The lower cylinder of our press needs an end plate that closes its barrel, feeds it with oil and fixes it to the lower plate. Origin: cylinder axis on the lower plate's flat top; x right, y back.

Below: four M16 threads at ±105, ±105, and two 12 mm dowels at (105, 60) and (-105, -60), standing 16 mm proud. Above: the barrel, bore 125, outside 188. Its end has M12 threads on a 156 mm circle, every 22.5 degrees except at 0, 90, 180 and 270, and a 10 mm oil way at (78, 0) that leads to the rod side.

Loads: 611 kN down through the barrel; 240 bar inside, which pulls barrel and foot apart when the piston meets its upper stop. Hoses with G3/4 ends come from the right for the rod side and from behind for the piston side. Columns 85 mm thick stand at ±180, ±195. 60 a year.

The foot is mostly pressed between barrel and lower plate, so strength is easy; the oil ways set its thickness. A G3/4 port is 26.4 mm across, and in a 40 mm plate it leaves 6.8 mm above and below. I flame-cut S355 to 250 mm square, which clears the columns, then turn and mill it.

Twelve M12 screws come up from below, with heads sunk because the plate beneath is flat. At the piston's upper stop the oil pushes on everything inside the O-ring's groove, 135.5 mm across. That is 346 kN, or 29 kN on each screw, about 340 MPa in the thread.

The rear port runs in to a 19 mm riser inside the bore, at y = 38. The right one meets a 10 mm riser under the barrel's own oil way. Both pass where the screw circle has gaps.

A spigot 5 mm high centres the barrel. Outside it an O-ring groove seals the bore, and a small one rings the oil way. The dowel holes are 12.02 mm, so the foot slips over its pins.

The model, in CadQuery:

```python
"""Cylinder foot. The rear port lifts the ram; the right one feeds the rod side through the barrel's wall."""

from math import cos, radians, sin
import cadquery as cq

LEFT = (-1, 0, 0)
FRONT = (0, -1, 0)
DOWN = (0, 0, -1)
SIDES = (-1, 1)


def circle_of(d, count, start=0):
    return [(d / 2 * cos(radians(start + k * 360 / count)), d / 2 * sin(radians(start + k * 360 / count))) for k in range(count)]


CLEAR = {12: 13.5, 16: 17.5}
CAP_HEAD = {12: 18}
HEAD_ROOM = {d: d + 1 for d in CAP_HEAD}
G34 = (26.44, 1.814, 17, 32, 19, 30)
SEAT_PLAY = 0.05
GROOVE_WIDTH, GROOVE_DEPTH = 1.3, 0.8  # of an O-ring's cord
LOWER_BORE = 125
CYLINDER_FOOT, CYLINDER_FOOT_T, CYLINDER_FOOT_R, FOOT_SPIGOT_H = 250, 40, 10, 5
FOOT_BOLTS = [(i * 105, j * 105) for i in SIDES for j in SIDES]
LOWER_BARREL_CIRCLE = 156
TRANSFER_D = 10
LOWER_BARREL_BOLTS = [at for k, at in enumerate(circle_of(LOWER_BARREL_CIRCLE, 16)) if k % 4]
TRANSFER_AT, CAP_WAY_AT, FOOT_SPIGOT_BORE = (LOWER_BARREL_CIRCLE / 2, 0), (0, 38), 105
FOOT_DOWELS = [(105, 60), (-105, -60)]
DOWEL_SLIP_D = 12.02
FOOT_RING = (129, 2.5)
TRANSFER_RING = (12, 2)


def facing(tool, point, way):
    """The tool, moved to point, with its z axis along way."""
    return cq.Workplane(obj=tool.val().moved(cq.Plane(origin=point, normal=way).location))


def drill(d, start, way, depth):
    """A blind hole that ends in the drill's point."""
    tool = (
        cq.Workplane("XZ")
        .polyline([(0, 0), (d / 2, 0), (d / 2, depth), (0, depth + 0.3 * d)])
        .close()
        .revolve(360, (0, 0, 0), (0, 1, 0))
    )
    return facing(tool, start, way)


def core_drill(d, pitch):
    """The stock drill for a tapped hole."""
    return round(d - pitch + 0.01, 1) if d - pitch < 13 else int(2 * (d - pitch)) / 2


def tapped_port(thread, start, way):
    """A blind thread, with three pitches of core hole below it."""
    d, pitch, depth = thread[:3]
    core = drill(core_drill(d, pitch), start, way, depth + 3 * pitch)
    return core.union(facing(cq.Workplane("XY").circle(d / 2).extrude(depth), start, way))


def face_groove(body, o_ring, at=(0, 0)):
    """An O-ring's groove in a flat face, for a squeeze of a fifth."""
    d, cord = o_ring
    return (
        body.pushPoints([at])
        .circle(d / 2 + GROOVE_WIDTH * cord)
        .circle(d / 2)
        .cutBlind(-GROOVE_DEPTH * cord)
    )


top = CYLINDER_FOOT_T
FOOT_RISERS = [(d, (*at, top), DOWN, top / 2 + 2) for d, at in ((G34[4], CAP_WAY_AT), (TRANSFER_D, TRANSFER_AT))]
FOOT_PORTS = [
    (G34[4], (-way[0] * CYLINDER_FOOT / 2, -way[1] * CYLINDER_FOOT / 2, top / 2), way, CYLINDER_FOOT / 2 - sum(at) + 4)
    for way, at in ((FRONT, CAP_WAY_AT), (LEFT, TRANSFER_AT))
]

spigot = (
    cq.Workplane("XY", origin=(0, 0, top))
    .circle((LOWER_BORE - SEAT_PLAY) / 2)
    .circle(FOOT_SPIGOT_BORE / 2)
    .extrude(FOOT_SPIGOT_H)
)
part = (
    cq.Workplane("XY")
    .rect(CYLINDER_FOOT, CYLINDER_FOOT)
    .extrude(top)
    .edges("|Z")
    .fillet(CYLINDER_FOOT_R)
    .union(spigot)
    .copyWorkplane(cq.Workplane("XY", origin=(0, 0, top)))
    .pushPoints(FOOT_BOLTS)
    .hole(CLEAR[16])
    .pushPoints(FOOT_DOWELS)
    .hole(DOWEL_SLIP_D)
    .pushPoints(LOWER_BARREL_BOLTS)
    .hole(CLEAR[12])
)
part = face_groove(part, FOOT_RING)
part = face_groove(part, TRANSFER_RING, TRANSFER_AT)

head_rooms = (
    cq.Workplane("XY")
    .pushPoints(LOWER_BARREL_BOLTS)
    .circle((CAP_HEAD[12] + 2) / 2)
    .extrude(HEAD_ROOM[12])
)
part = part.cut(head_rooms)

for way in FOOT_RISERS + FOOT_PORTS:
    part = part.cut(drill(*way))
for _, mouth, way, _ in FOOT_PORTS:
    part = part.cut(tapped_port(G34, mouth, way))

result = part
```
